- Closes the outer side of a track unit and holds the outer ends of its axles.
- Datum: midway between the two axles; x forward, z up, mm.
- Drive shaft: 8 across at x 100. Its bearing housing has four M3 threads on a 14 radius, at 0, 90, 180 and 270°.
- Idler axle: 5.98 across at x -100, adjustable by ±4 along x. Its tension block has M3 threads at (-110, 10) and (-90, -10).
- M3 threads of two spacers at x ±41, z 0, and of the road wheel's axle at (0, -22.8).
- Four of the inner plate's screws, turned with a 2 mm key from outside: (±32, 34) and (±32, -5).
- The belt's outside runs 53.8 from the axles' line and must touch the ground first.
- Idler clamp: 2.5 kN on at least 108 mm².
- Dust and wet wiping. 20 a year.

Everything this plate does lies in one plane, so it is cut by laser from 2 mm 5052 with all its holes, and nothing is bent. Anodising protects it from dust and wiping.

The outline is a slot shape, 295 x 95 mm, with 47.5 mm end radii. Its edge stays 6.3 mm inside the belt's outside, so on a flat floor the belt carries the robot and the plate doesn't scrape.

At the drive shaft a 9 mm hole leaves 0.5 mm all round; the bearing's housing carries the load. At the idler a slot 6.4 mm wide and 14.4 mm long gives the axle its ±4 mm. The clamp presses the plate with 2,500 / 108 = 23 MPa, far below its yield.

Four open 4.5 mm holes let a key through to those four screws of the inner plate, so they can be tightened without opening the track unit.

The part in FreeCAD (millimetres):

```python
"""Outer plate, drawn lying flat: y here is the brief's z. Its four open holes let a key through to the inner plate's screws."""

import math
import FreeCAD as App
import Part
from FreeCAD import Vector

CLEAR = {2: 2.4, 2.5: 2.9, 3: 3.4, 4: 4.5, 6: 6.6}  # ISO 273 medium
BELT_PITCH, BELT_CORE = 9.525, 0.76
TOOTH_H = 1.9
WHEEL_TEETH, RUN_TEETH = 34, 21
PITCH_R = WHEEL_TEETH * BELT_PITCH / (2 * math.pi)
WHEELBASE = RUN_TEETH * BELT_PITCH
BELT_T = BELT_CORE + 2 * TOOTH_H
AXLE_X, AXLE_Z = WHEELBASE / 2, PITCH_R + BELT_T / 2
PLATE_T, PLATE_R = 2, 47.5
PLATE_MOUNTS = [(x, z) for x in (-32, 32) for z in (34, -5)]  # from the middle of the axles
SPACER_X = 41
DRIVE_BEARING = (8, 16, 5)
HOUSING_BOLT_R = 14
ROAD_D = 53
ROAD_Z = BELT_T + ROAD_D / 2
BLOCK_SLOT, BLOCK_SLOT_W = 8, 6.4  # the idler's travel
BLOCK_HOLES = [(-10, 10), (10, -10)]


def around(centre, points):
    return [(centre[0] + x, centre[1] + y) for x, y in points]


def slot(x, length, width, depth):
    """A slot along x, centred on (x, 0), with its length between the arc centres."""
    left, right, r = x - length / 2, x + length / 2, width / 2
    wire = Part.Wire([
        Part.LineSegment(Vector(left, -r, 0), Vector(right, -r, 0)).toShape(),
        Part.Arc(Vector(right, -r, 0), Vector(right + r, 0, 0), Vector(right, r, 0)).toShape(),
        Part.LineSegment(Vector(right, r, 0), Vector(left, r, 0)).toShape(),
        Part.Arc(Vector(left, r, 0), Vector(left - r, 0, 0), Vector(left, -r, 0)).toShape(),
    ])
    return Part.Face(wire).extrude(Vector(0, 0, depth))


def bore(shape, points, d, depth):
    return shape.cut([Part.makeCylinder(d / 2, depth, Vector(x, y, 0)) for x, y in points])


def make_track_plate(mounts, mount_d):
    plate = slot(0, WHEELBASE, 2 * PLATE_R, PLATE_T)
    plate = bore(plate, [(AXLE_X, 0)], DRIVE_BEARING[0] + 1, PLATE_T)
    r = HOUSING_BOLT_R
    housing_bolts = around((AXLE_X, 0), [(r, 0), (0, r), (-r, 0), (0, -r)])
    plate = bore(plate, housing_bolts, CLEAR[3], PLATE_T)
    plate = plate.cut(slot(-AXLE_X, BLOCK_SLOT, BLOCK_SLOT_W, PLATE_T))
    plate = bore(plate, [(-SPACER_X, 0), (SPACER_X, 0), (0, ROAD_Z - AXLE_Z)], CLEAR[3], PLATE_T)
    return bore(plate, mounts, mount_d, PLATE_T)


plate = make_track_plate(PLATE_MOUNTS, CLEAR[4])
plate = bore(plate, around((-AXLE_X, 0), BLOCK_HOLES), CLEAR[3], PLATE_T)

result = plate
Part.show(result)
```
